This wall parts a substation's 10 kV operating bay from its 400 V bay, in front of an oil tank and above it; neither bay has bare 10 kV metal, so small gaps are allowed. Measured back from the housing's front and up from the floor, a post's rear face is at 30, with M6 threads 30 to one side of the wall at heights 215.5, 835.5, 1,455.5 and 2,075.5; the tank's front is at 300, its foot at 290 up to 58, and its top at 2,008; ribs 60 high, centred at 453, 813, 1,173 and 1,533, stand out to 240; the cover starts at 246, with bolts up to 2,045; the ceiling is at 2,253, and a rear panel at 880 slopes away above 2,105. The parts may lie 1 mm out, and 200 are needed a year.

The wall has to follow a tank outline without touching it, so I laser cut the whole profile in one 2 mm sheet and fold a single 50 flange for the post. Galvanised sheet needs no paint indoors.

The flange has four 9 mm holes for M6, which gives 1.5 of play for the post's tolerance. Below the cover its edge stops 2 short of the tank and its foot. Notches clear the ribs by 3 in front and 7 above and below. The slot for the cover starts 4 before it and ends 8 above its bolts.

Above that, a strip 198 high runs back over the tank to 878, 2 short of the rear panel. The edge is straight, so a gap stays open at the top where the panel slopes away. The space under the tank is open too. Both are acceptable with no bare 10 kV metal in the bays.

The part in CadQuery (millimetres):

```python
"""Partition. Parts HV from LV, before and above the tank.

y = 0 is the housing's front; z = 0 is the underside of the base, 157 below the floor.
"""

import cadquery as cq

DEPTH = 1000
EAVE = 2410
SHEET = 2
WIDE_CLEAR = {6: 9, 8: 12, 12: 17.5}  # where two weldments meet
SOLE_T = 15
CHANNEL_H = 140
BASE_TOP = SOLE_T + CHANNEL_H
FLOOR_TOP = BASE_TOP + SHEET
TUBE_D = 30
POST_W = 60
SILL_H = 100
MULLION_W = 100
SILL_TOP, HEADER_UNDER = BASE_TOP + SILL_H, EAVE - POST_W
PARTITION_FLANGE, PARTITION_BOLT, PARTITION_BOLTS = 50, 20, (620, 4)
TAPE_GAP = 3
TANK_W = 520
TANK_H = 1950
TANK_T = 6
TANK_Y = 560
BOTTOM_T, BOTTOM_LIP = 8, 10
SKID = (100, 50, 6)
TANK_Z = FLOOR_TOP + SKID[1] + BOTTOM_T
TANK_FRONT, TANK_TOP = TANK_Y - TANK_W / 2, TANK_Z + TANK_H
ROOM_W = TANK_W - 2 * TANK_T
RIB, RIB_Z = (60, 60, 6), (610, 970, 1330, 1690)
RIM_W = 60
COVER_W = ROOM_W + 2 * RIM_W


def mid(span):
    return (span[0] + span[1]) / 2


def row(pitch, count, middle=0):
    return [middle + (k - (count - 1) / 2) * pitch for k in range(count)]


def opening(ys, zs):
    """A rectangular cutter through the web of the sheet."""
    return (
        cq.Workplane("YZ")
        .moveTo(mid(ys), mid(zs))
        .rect(ys[1] - ys[0], zs[1] - zs[0])
        .extrude(2 * SHEET, both=True)
    )


RECESS_Y = TANK_Y + COVER_W / 2 + 2 * TAPE_GAP  # the rear panel passes the tank's cover here
RIM_NOTCH = (TANK_TOP - 2, TANK_TOP + 45)
PARTITION_Z = (FLOOR_TOP, EAVE - 2)
PARTITION_BOLT_Z = row(*PARTITION_BOLTS, mid((SILL_TOP, HEADER_UNDER)))

# Flange and web, bent with an inside radius of one sheet thickness
sheet = (
    cq.Workplane("XY", origin=(0, 0, PARTITION_Z[0]))
    .moveTo(-PARTITION_FLANGE, TUBE_D)
    .lineTo(-2 * SHEET, TUBE_D)
    .tangentArcPoint((0, TUBE_D + 2 * SHEET), relative=False)
    .lineTo(0, RECESS_Y - 2)
    .lineTo(-SHEET, RECESS_Y - 2)
    .lineTo(-SHEET, TUBE_D + 2 * SHEET)
    .tangentArcPoint((-2 * SHEET, TUBE_D + SHEET), relative=False)
    .lineTo(-PARTITION_FLANGE, TUBE_D + SHEET)
    .close()
    .extrude(PARTITION_Z[1] - PARTITION_Z[0])
)

# Tank, its bottom lip and its rim
sheet = (
    sheet
    .cut(opening((TANK_FRONT - 2, DEPTH), (0, TANK_TOP)))
    .cut(opening((TANK_FRONT - BOTTOM_LIP - 2, DEPTH), (0, TANK_Z + BOTTOM_LIP)))
    .cut(opening((TANK_Y - COVER_W / 2 - 4, DEPTH), RIM_NOTCH))
)

# Tank ribs
ribs = (
    cq.Workplane("YZ")
    .pushPoints([(TANK_FRONT, z) for z in RIB_Z])
    .rect(2 * RIB[1] + 6, RIB[0] + 14)
    .extrude(2 * SHEET, both=True)
)

# Bolt holes in the flange
bolts = (
    cq.Workplane("XZ")
    .pushPoints([(PARTITION_BOLT - MULLION_W / 2, z) for z in PARTITION_BOLT_Z])
    .circle(WIDE_CLEAR[6] / 2)
    .extrude(-2 * TUBE_D)
)

result = sheet.cut(ribs).cut(bolts)
```
